Each of a drone's four propellers is clamped onto its driving adapter from above, and the piece on top must spread the screws' force over the carbon hub. The hub is 22 mm across and 12 mm thick, with two 3.2 mm holes 6 mm either side of the axis. Below it the adapter has M3 threads 9.5 mm deep. Thrust pulls the hub up, off its seat, with as much as 37 N, at up to 10,900 rpm, outdoors. Yearly need: 240.

At 10,900 rpm the piece must be balanced by its shape, so I turn a plain disc from 6061 and drill two 3.4 mm holes opposite each other. It is anodised against weather.

The disc is 19 mm across. An M3 cap screw's head reaches 8.75 mm from the axis, and the flat top inside the 0.5 mm bevel reaches 9 mm, so both heads rest fully on it. It also stays within the 22 mm hub.

The thickness of 5 mm is set by the screw. Cap and hub make 17 mm, so a stock M3 x 25 enters the adapter by 8 mm, more than two and a half diameters, and doesn't reach the end of the 9.5 mm thread. At this thickness the disc is stiff enough to press on the hub between the screws too. 37 N of thrust shared by two screws is a light load.

The model, in build123d:

```python
"""Propeller cap."""

import math
from build123d import *

PROP_SCREW = 6
PROP_CAP = (19, 5)
CLEAR = {3: 3.4, 4: 4.5, 5: 5.5, 6: 6.6}
Z = Vector(0, 0, 1)
CUT = Mode.SUBTRACT


def sin(angle):
    return math.sin(math.radians(angle))


def cos(angle):
    return math.cos(math.radians(angle))


def ring(r, count, start=0):
    return [(r * cos(start + 360 * k / count), r * sin(start + 360 * k / count)) for k in range(count)]


def level(points, z):
    return [(x, y, z) for x, y in points]


def seat(point, out=Z, x=None):
    """A place whose z points out of a face."""
    return Plane(origin=Vector(point), x_dir=x, z_dir=out).location


def holes(points, d, depth, out=Z):
    with Locations(*[seat(p, out) for p in points]):
        Cylinder(d / 2, depth, align=(Align.CENTER, Align.CENTER, Align.MAX), mode=CUT)


def outline(points, plane=Plane.XY):
    return plane * Face(Wire.make_polygon([(u, v, 0) for u, v in points]))


def turned(points):
    """Adds the solid of revolution through (radius, z)."""
    revolve(outline(points, Plane.XZ), Axis.Z)


d, t = PROP_CAP
with BuildPart() as cap:
    turned([(0, 0), (d / 2, 0), (d / 2, t - 0.5), (d / 2 - 0.5, t), (0, t)])
    holes(level(ring(PROP_SCREW, 2, 90), t), CLEAR[3], t)

result = cap.part
```
